- Front end of a servo motor: bolts to the machine, carries front bearing and shaft seal, centres the stator. 20,000 a year.
- Datum: mounting face, z = 0, rearward; shaft axis; Y up.
- Machine: 96 square face; spigot Ø80 j6, 3 forward, within 0.04 of the bearing seat; four M6 cap screws on Ø100 at 45°, tightened from behind.
- Customer's hub meets the shaft shoulder at z 0; stay clear behind it.
- Lip seal Ø40 x 7, back at z 8.3.
- Bearing Ø47, z 11.5 to 23.5, sliding; wave spring Ø46.6, 2.2 high, ahead of it.
- Stator: joint z 27, spigot Ø81.94 x 2.5; coil ends reach z 15.2, R26.7 to R39.5.
- Four M5 tie screws, R50, 60° + 90°k, tips z 17.5; spring pin Ø2.5 at Y −43.3, tip z 19.
- Bearing load 515 N; motor torque 10.5 Nm. Water jets.
- Lathes hold no band of 0.020 or less.

The shield has to tie three diameters to one axis: machine spigot, bearing seat and stator register. It is die-cast in A380, with about 0.5 mm left on those faces for turning. Bearing seat and register both open to the rear, so one chucking can turn them.

The bearing sits in a hub with a 2.6 mm wall at its end, slim enough to stand inside the coil ends. Eight ribs, about 3 mm thick, brace it and stop at z 13, 2.2 mm short of the coil ends. A 1 mm step, open to Ø35, parts seal from spring.

The flange is 9 mm thick. Behind it each corner is cut back with a 6 mm radius round the screw, so a 10 mm M6 head has about 1 mm of room.

The spigot is held to +0.012/−0.009. That is 0.002 below j6, because its 0.019 band is too fine for the lathe.

The part in build123d (millimetres):

```python
"""Front shield."""

import math
from functools import cache
from build123d import *

FLANGE = 96
LOBE = 59  # width of each flat between the channels
SCREW_CIRCLE_R = 50  # body screws stand in the corners of the flats, like a pinwheel
TIE_ANGLE = 60
DOWEL_R = 43.3
DOWEL_LEAD = 0.2
REGISTER_D, REGISTER_DEPTH = 82, 3.5
EARTH_PIN_D = 2.5
EARTH_PIN_LEN = 16
EARTH_PIN_ROOM = EARTH_PIN_LEN / 2 + 0.5
LEAD = 0.5  # lead-in chamfers
FRONT_LEN = 27
STOCK = 0.5  # left on faces that are machined
ROOM_R = REGISTER_D / 2 - STOCK
BAY_REACH, PAD_REACH = 44, 40.7  # to the plain wall, and to a pad that takes blind holes
BAY_OPEN = 25
SHIELD_BAYS = [(BAY_OPEN, BAY_OPEN)] * 4  # left and right side, flat by flat
BOSS_R = 4.4  # round the screws that pass the room
ROOM_CORNER_R = 2.5
DOWEL_PAD = (-3, 3)
PIN_DRAFT = 2
FLANGE_T, FLANGE_CORNERS, FLANGE_CORNER_R = 9, 120, 4
FLANGE_BREAK = 0.4  # on the rim of the flange's face and the mouths of its holes
SPIGOT_D, SPIGOT_H = 80, 3
MOUNT_R, MOUNT_HOLE = 50, 6.6
FRONT_CHANNEL_R, FRONT_ROOT_R = 6, 0.8  # room for the mounting bolts' heads
FRONT_DRAFT = 1
DIMPLE_D, DIMPLE_DEPTH, DIMPLE_X, DIMPLE_Z = 3.5, 0.3, 23, 7  # in the flange's lower side
RECESS_OUT_R, RECESS_IN_R, RECESS_DEPTH = 36, 25, 3  # between spigot and seal
FRONT_FLOOR = 6
NOSE_Z = 1  # the seal's boss stays behind the shaft's shoulder, clear of any hub
FRONT_HUB_R = 26.1
RIBS, RIB_T, RIB_TOP = 8, 2.5, 13  # they end 2.2 short of the coil ends
SEAL_D = 40
SEAL_SEAT = 8.3
SEAL_STOP_D = 35
SEAL_MOUTH = (0.3, 0.8)  # its lead-in, across and along
SPRING_H = 2.2
FRONT_BEARING = (25, 47, 12, 32)  # 6005: bore, outside, width, inner ring
FRONT_BEARING_X = 11.5
SPRING_X = FRONT_BEARING_X - SPRING_H
FRONT_HUB_END = FRONT_BEARING_X + FRONT_BEARING[2]
TIE_THREAD = 11.5
COVER_EDGE_R = 1.5
PITCH = {3: 0.5, 4: 0.7, 5: 0.8, 6: 1}  # metric coarse threads
UP = (Align.CENTER, Align.CENTER, Align.MIN)


def polar(r, angle):
    return r * math.cos(math.radians(angle)), r * math.sin(math.radians(angle))


def circle_of(r, count, start=0):
    return [polar(r, start + k * 360 / count) for k in range(count)]


def on(z, places):
    return [(x, y, z) for x, y in places]


TIE_PLACES = circle_of(SCREW_CIRCLE_R, 4, TIE_ANGLE)
MOUNT_PLACES = circle_of(MOUNT_R, 4, 45)
DOWEL_AT = (0, -DOWEL_R)
DIMPLE_AT = (DIMPLE_X, (DIMPLE_Z + STOCK) * math.tan(math.radians(FRONT_DRAFT)) - FLANGE / 2, DIMPLE_Z)
FLIP = Rot(0, 180, 0)


def section(points):
    """A half section for a revolve about Z, from (r, z) or (r, z, corner radius)."""
    with BuildSketch(Plane.XZ) as profile:
        with BuildLine():
            Polyline(*[p[:2] for p in points], close=True)
        make_face()
        for radius in sorted({p[2] for p in points if len(p) == 3}):
            fillet([v for v in profile.vertices() if any(p[2:] == (radius,) and math.dist(p[:2], (v.X, v.Y)) < 1e-4 for p in points)], radius)
    return profile.sketch


def outline_of(points):
    """A flat outline from (x, y) or (x, y, corner radius)."""
    return Plane.XZ.location.inverse() * section(points)


def drafted(sketch, start, end, angle, end_r=0):
    """The sketch drawn from height start to end, narrowing by the draft angle, its far edge rounded."""
    with BuildPart() as prism:
        extrude(sketch, abs(end - start), dir=(0, 0, 1))
        draft(prism.faces().sort_by(Axis.Z)[1:-1], Plane.XY, angle)
        if end_r:
            fillet(prism.faces().sort_by(Axis.Z)[-1].edges(), end_r)
        if end < start:
            mirror(about=Plane.XY, mode=Mode.REPLACE)
    return Pos(0, 0, start) * prism.part


def core_pin(d, depth, blind=True):
    """What a tapered die pin leaves below z = 0."""
    tip = d / 2 - depth * math.tan(math.radians(PIN_DRAFT))
    with BuildPart() as pin:
        revolve(section([(0, 0), (d / 2, 0), (tip, -depth, 0.8) if blind else (tip, -depth), (0, -depth)]), Axis.Z)
    return pin.part


def drill_depth(d, thread):
    return thread + 1.6 * PITCH[d]


def point_of(d):
    return d / 2 / math.tan(math.radians(59))


def tapped_hole(d, thread, flat=False):
    """A blind metric thread below z = 0, with its countersink and the drill's point."""
    core, depth = d - PITCH[d], drill_depth(d, thread)
    with BuildPart() as hole:
        revolve(section([(0, 0), (d / 2 + 0.2, 0), (d / 2, -0.2), (d / 2, -thread), (core / 2, -thread), (core / 2, -depth),
                         (0, -depth - (0 if flat else point_of(core)))]), Axis.Z)
    return hole.part


def drilled_hole(d, depth, lead=0):
    """A blind hole below z = 0, with the drill's point."""
    mouth = [(d / 2 + lead, 0), (d / 2, -lead)] if lead else [(d / 2, 0)]
    with BuildPart() as hole:
        revolve(section([(0, 0), *mouth, (d / 2, -depth), (0, -depth - point_of(d))]), Axis.Z)
    return hole.part


def earth_pin_hole():
    return drilled_hole(EARTH_PIN_D, EARTH_PIN_ROOM, DOWEL_LEAD)


def room_outline(bays, pads=(), bosses=(), inset=0, narrow=0):
    """The room in a casting. pads: (flat, (from, to), reach) of thicker wall, flat 0 on top."""
    with BuildSketch() as room:
        Circle(ROOM_R - inset)
        for flat, (left, right) in enumerate(bays):
            with Locations(Rot(0, 0, 90 * flat) * Pos((right - left) / 2, 0)):
                Rectangle(left + right - 2 * inset, BAY_REACH - inset, align=(Align.CENTER, Align.MIN))
        if bosses:
            with Locations(*bosses):
                Circle(BOSS_R + inset, mode=Mode.SUBTRACT)
        if narrow:
            Rectangle(FLANGE, narrow, mode=Mode.INTERSECT)
        for flat, (a, b), reach in pads:
            low, rise = reach - inset, BAY_REACH - reach + 1
            with Locations(Rot(0, 0, 90 * flat)):
                Polygon((a, low), (b, low), (b + rise, low + rise), (a - rise, low + rise), align=None, mode=Mode.SUBTRACT)
        fillet(room.vertices(), ROOM_CORNER_R)
    return room.sketch


def register_bore():
    """The female register and the facing cut of an open end that looks toward -Z."""
    r = REGISTER_D / 2
    with BuildPart() as bore:
        revolve(section([(0, -1), (FLANGE, -1), (FLANGE, 0), (r + LEAD, 0), (r, LEAD), (r, REGISTER_DEPTH), (0, REGISTER_DEPTH)]), Axis.Z)
    return bore.part


SHIELD_PAD = (2, DOWEL_PAD, PAD_REACH)


def flange_outline():
    with BuildSketch() as flange:
        Rectangle(FLANGE, FLANGE)
        Circle(FLANGE_CORNERS / 2, mode=Mode.INTERSECT)
        fillet(flange.vertices(), FLANGE_CORNER_R)
    return flange.sketch


@cache
def front_shield_casting():
    top, bore_r = FRONT_LEN + STOCK, FRONT_BEARING[1] / 2
    side = LOBE / 2 - (top + STOCK) * math.tan(math.radians(FRONT_DRAFT))
    channel = outline_of([(side, side, FRONT_CHANNEL_R), (FLANGE, side), (FLANGE, FLANGE), (side, FLANGE)])
    with BuildPart() as room:  # between hub and wall, less the ribs
        add(drafted(room_outline(SHIELD_BAYS, [SHIELD_PAD], TIE_PLACES), top, FRONT_FLOOR, PIN_DRAFT, 1.5))
        hub = section([(0, 0), (FRONT_HUB_R + 4, 0), (FRONT_HUB_R + 4, FRONT_FLOOR), (FRONT_HUB_R + 0.6, FRONT_FLOOR, 1.5), (FRONT_HUB_R, FRONT_HUB_END + STOCK),
                       (0, FRONT_HUB_END + STOCK)])
        revolve(Rot(0, 0, 180 / RIBS) * hub, Axis.Z, mode=Mode.SUBTRACT)
        rib = outline_of([(0, -RIB_T / 2 - 0.5), (FLANGE, -RIB_T / 2 - 0.5), (FLANGE, RIB_T / 2 + 0.5), (0, RIB_T / 2 + 0.5)])
        with PolarLocations(bore_r, RIBS, 180 / RIBS):
            add(drafted(rib, FRONT_FLOOR - 1, RIB_TOP, 2.5, 0.8), mode=Mode.SUBTRACT)
    with BuildPart() as shield:
        add(drafted(flange_outline(), -STOCK, top, FRONT_DRAFT))
        with PolarLocations(0, 4):
            add(drafted(channel, top, FLANGE_T, FRONT_DRAFT, FRONT_ROOT_R), mode=Mode.SUBTRACT)
        rims = [e for e in shield.edges() if abs(e.center().Z - FLANGE_T) < 0.01 and math.hypot(e.center().X, e.center().Y) > FLANGE_CORNERS / 2 - 0.5]
        fillet(rims, COVER_EDGE_R)  # runs on along the flats' edges
        add(room.part, mode=Mode.SUBTRACT)
        # spigot and seal boss, with the recess between them
        revolve(section([(0, 0), (0, -SPIGOT_H - STOCK), (SPIGOT_D / 2 + STOCK, -SPIGOT_H - STOCK), (SPIGOT_D / 2 + STOCK + 0.2, -STOCK, 0.8), (SPIGOT_D / 2 + 2, -STOCK),
                         (SPIGOT_D / 2 + 2, 0)]), Axis.Z)
        revolve(section([(0, -SPIGOT_H - 1), (RECESS_OUT_R + 0.5, -SPIGOT_H - 1), (RECESS_OUT_R - 0.5, RECESS_DEPTH, 2.5), (RECESS_IN_R + 0.5, RECESS_DEPTH, 1.5),
                         (RECESS_IN_R - 0.3, NOSE_Z - STOCK), (0, NOSE_Z - STOCK)]), Axis.Z, mode=Mode.SUBTRACT)
        # cored seats of seal and bearing
        revolve(section([(0, NOSE_Z - STOCK), (SEAL_D / 2 - 0.3, NOSE_Z - STOCK), (SEAL_D / 2 - 0.8, SEAL_SEAT - STOCK, 0.8), (SEAL_STOP_D / 2 - STOCK, SEAL_SEAT - STOCK),
                         (SEAL_STOP_D / 2 - 0.3, SPRING_X + STOCK), (bore_r - 0.9, SPRING_X + STOCK, 0.8), (bore_r - 0.3, FRONT_HUB_END + STOCK), (0, FRONT_HUB_END + STOCK)]),
                Axis.Z, mode=Mode.SUBTRACT)
        with Locations(*on(FLANGE_T, MOUNT_PLACES)):
            add(core_pin(MOUNT_HOLE - 0.5, FLANGE_T + STOCK, blind=False), mode=Mode.SUBTRACT)
        with Locations(*on(top, TIE_PLACES)):
            add(core_pin(4, 20), mode=Mode.SUBTRACT)
    return shield.part


bore_r, spigot_r = FRONT_BEARING[1] / 2, SPIGOT_D / 2
with BuildPart() as shield:
    add(front_shield_casting())
    # flange face, spigot and seal seat
    revolve(section([(RECESS_OUT_R - 1, -SPIGOT_H - 1), (FLANGE, -SPIGOT_H - 1), (FLANGE, 0), (spigot_r, 0), (spigot_r, LEAD - SPIGOT_H),
                     (spigot_r - LEAD, -SPIGOT_H), (RECESS_OUT_R - 1, -SPIGOT_H)]), Axis.Z, mode=Mode.SUBTRACT)
    revolve(section([(0, -SPIGOT_H), (RECESS_IN_R + 1, -SPIGOT_H), (RECESS_IN_R + 1, NOSE_Z), (SEAL_D / 2 + SEAL_MOUTH[0], NOSE_Z), (SEAL_D / 2, NOSE_Z + SEAL_MOUTH[1]),
                     (SEAL_D / 2, SEAL_SEAT), (0, SEAL_SEAT)]), Axis.Z, mode=Mode.SUBTRACT)
    # bearing seat, 47 H7
    revolve(section([(0, 0), (SEAL_STOP_D / 2, 0), (SEAL_STOP_D / 2, SPRING_X), (bore_r, SPRING_X), (bore_r, FRONT_HUB_END - LEAD), (bore_r + LEAD, FRONT_HUB_END),
                     (FRONT_HUB_R + 1, FRONT_HUB_END), (FRONT_HUB_R + 1, FRONT_LEN), (0, FRONT_LEN)]), Axis.Z, mode=Mode.SUBTRACT)
    with Locations(Pos(0, 0, FRONT_LEN) * FLIP):
        add(register_bore(), mode=Mode.SUBTRACT)
    with Locations(*MOUNT_PLACES):
        Cylinder(MOUNT_HOLE / 2, FLANGE_T + 1, align=UP, mode=Mode.SUBTRACT)
        Cone(MOUNT_HOLE / 2 + FLANGE_BREAK, MOUNT_HOLE / 2, FLANGE_BREAK, align=UP, mode=Mode.SUBTRACT)
    flange_face = shield.faces().filter_by(Plane.XY).filter_by_position(Axis.Z, -0.01, 0.01)[0]
    chamfer(flange_face.outer_wire().edges(), FLANGE_BREAK)
    with Locations(*on(FRONT_LEN, TIE_PLACES)):
        add(tapped_hole(5, TIE_THREAD), mode=Mode.SUBTRACT)
    with Locations(*on(FRONT_LEN, [DOWEL_AT])):
        add(earth_pin_hole(), mode=Mode.SUBTRACT)
    with Locations(Plane(DIMPLE_AT, z_dir=(0, -1, 0)).offset(1)):
        add(drilled_hole(DIMPLE_D, DIMPLE_DEPTH + 1), mode=Mode.SUBTRACT)

result = shield.part
```
